Design the lever that snaps a switch over. It turns 50° on a 10 mm post, 25° either side of dead centre.

From the post: a spring guide pivots on a pin with a 4 mm tail, 60 mm out, pressing with up to 384 N. Opposite, 46 mm out on the dead-centre line, stands a fixed 24 mm bush, the stop both ways. Towards the box's back, a 10 mm crank pin moves between 28 and 31 mm out; it must wait for 33° of lever travel, then be driven for 17°.

The handle's 10 mm stud lies along the box, 74 to 98 mm out on the stop's side. It swings across, its centre 1 to 14 mm below the lever, pushes with up to 300 N, and must let the lever fly its last 25°. A door catch's barb, 24 mm along and 46 mm in front, must be blocked from 4° onwards. 3,000 a year.

Five neighbours meet this lever at nearly one level, so one plate can serve them all. I cut it by laser from 3 mm S355 and bend only the fork down, because the stud swings below the plate.

The fork stands 88 mm out and is 73 mm wide, with a 52 mm gap. Round a 10 mm stud a 49 mm gap would leave 39 mm free, and flying 25° takes 88 × sin 25° = 37 mm, but the prongs also slant to the stud as they turn, and that uses up more than the difference: the front prong would strike the stud 1.3 mm, or about 0.8°, short of the stop. With the 52 mm gap and the lever at dead centre on its way to ON, the stud's front side stands 86.5 × sin 2° + 26 × cos 2° − 10 = 19.0 mm behind the post; at the end of the flight the front prong's corner reaches 89.5 × sin 27° − 26 × cos 27° = 17.5 mm, so it clears the stud by 1.5 mm. The gap runs on into the flat plate, as the stud rises to its level at mid-swing. Each prong is 10.5 mm wide; 300 N at 18 mm from its root bends it with 98 MPa, and twist adds up to 180 MPa of shear, so S355 has little to spare.

A wide notch gives the crank pin its 33° of rest before an edge strikes it. A curved slot, 24.4 mm wide, ends on the bush both ways. A 9 mm finger on a 60 mm radius sweeps in front of the door catch. The spring pin's hole is countersunk, so its tail sets flush. Zinc plated.

The model, in build123d:

```python
"""Toggle lever. From dead centre it flies ahead of the handle to its stop; its notch strikes the crank after a run of 8 degrees."""

from math import atan2, cos, degrees, radians, sin
from build123d import *

PLATE = 3  # levers and brackets, bent at one thickness
PLAY = 0.2
PIN_TAIL = 4
SINK = 0.25
PIVOT = Vector(103, -80)
POST_D = 10
FORK_R = 88
STOP_R = 46
TOGGLE_R = 60
FORK_W, FORK_GAP, FORK_SKEW = 73, 52, 6
DEAD_CENTRE, LEVER_SWING, ROTOR_SWING, CRANK_R, CRANK_PIN = 4, 50, 50, 10.5, 10
BUFFER_D = 24
DECK = 42
AXIS_H = 18
ROTOR_X = PIVOT.X


def polar(radius, angle):
    return Vector(radius * cos(radians(angle)), radius * sin(radians(angle)))


def turned(point, angle):
    return Vector(point).rotate(Axis.Z, angle)


def heading(way):
    return degrees(atan2(way.Y, way.X))


LEVER_OFF = DEAD_CENTRE + LEVER_SWING / 2
ROTOR = Vector(ROTOR_X, -DECK - AXIS_H)


def patch(x0, x1, y0, y1, radius=0, mode=Mode.ADD):
    """A rectangle between its edges."""
    with Locations(((x0 + x1) / 2, (y0 + y1) / 2)):
        if radius:
            RectangleRounded(x1 - x0, y1 - y0, radius, mode=mode)
        else:
            Rectangle(x1 - x0, y1 - y0, mode=mode)


def discs(points, d, mode=Mode.SUBTRACT):
    with Locations(*points):
        Circle(d / 2, mode=mode)


def swing_slot(centre, pin, angle, width, mode=Mode.SUBTRACT):
    """The track of a pin that swings about a centre."""
    SlotArc(Edge.make_three_point_arc(*[Vector(centre) + turned(pin, angle * n / 2) for n in range(3)]), width, mode=mode)


def strip(plane, points, thickness, width, radius):
    """Sheet bent along a centre line; radius: the inner one of all bends, or of each."""
    radii = radius if isinstance(radius, list) else [radius] * (len(points) - 2)
    corners = [Vector(point) for point in points]
    normals = [turned((b - a).normalized(), 90) for a, b in zip(corners, corners[1:])]
    pairs = list(zip(normals[:1] + normals, normals + normals[-1:]))
    mitres = [(a + b) * (thickness / 2 / (1 + a.dot(b))) for a, b in pairs]
    with BuildPart() as part:
        with BuildSketch(plane) as section:
            Polygon(*[c - m for c, m in zip(corners, mitres)], *[c + m for c, m in zip(corners, mitres)][::-1], align=None)
            for corner, mitre, (a, b), inner in zip(corners[1:], mitres[1:], pairs[1:], radii):
                inward = mitre if a.cross(b).Z > 0 else -mitre
                fillet(section.vertices().sort_by_distance(corner + inward)[0], inner)
                fillet(section.vertices().sort_by_distance(corner - inward)[0], inner + thickness)
        extrude(amount=width)
    return part.part


def sunk_holes(points, z, tail):
    """Holes in which a rivet's tail is set flush."""
    with Locations(*[Vector(point) + (0, 0, z) for point in points]):
        CounterSinkHole(tail / 2 + 0.05, tail * (0.5 + SINK), counter_sink_angle=90)


off = heading(ROTOR + polar(CRANK_R, 90 + ROTOR_SWING) - PIVOT) - LEVER_OFF
on = 90 + LEVER_SWING - LEVER_OFF
skew, root = (0, 0, -FORK_SKEW), 20 - FORK_R
with BuildPart() as part:
    with BuildSketch() as outline:
        Polygon(*[turned((root, side * FORK_W / 2), -FORK_SKEW) for side in (1, -1)], (-42, -43), (0, -14),
                polar(TOGGLE_R, -19), (TOGGLE_R, 7), (24, 14), (16, 37), (-46, 43), align=None)
        fillet(outline.vertices().filter_by(lambda v: -50 < v.X < 30), 4)
        discs([(TOGGLE_R, 0)], 17, Mode.ADD)
        swing_slot((0, 0), (TOGGLE_R, 0), -86, 9, Mode.ADD)  # this finger holds the door catch until the blades are out
        swing_slot((0, 0), polar(-STOP_R, -LEVER_SWING / 2), LEVER_SWING, BUFFER_D + 2 * PLAY)
        discs([(0, 0)], POST_D + PLAY)
    extrude(amount=PLATE)
    with BuildSketch():
        Polygon(polar(27, off), polar(50, off), polar(50, on), polar(27, on), align=None)
        offset(amount=CRANK_PIN / 2 + 0.05)
    extrude(amount=PLATE, mode=Mode.SUBTRACT)
    add(strip(Plane.XZ.rotated(skew).offset(-FORK_W / 2), [(root, PLATE / 2), (-FORK_R, PLATE / 2), (-FORK_R, -21)], PLATE, FORK_W, PLATE))
    with BuildSketch(Plane.XY.rotated(skew)):
        patch(-FORK_R - 10, root - 2, -FORK_GAP / 2, FORK_GAP / 2, 3)
    extrude(amount=25, both=True, mode=Mode.SUBTRACT)
    sunk_holes([(TOGGLE_R, 0)], PLATE, PIN_TAIL)

result = part.part
```
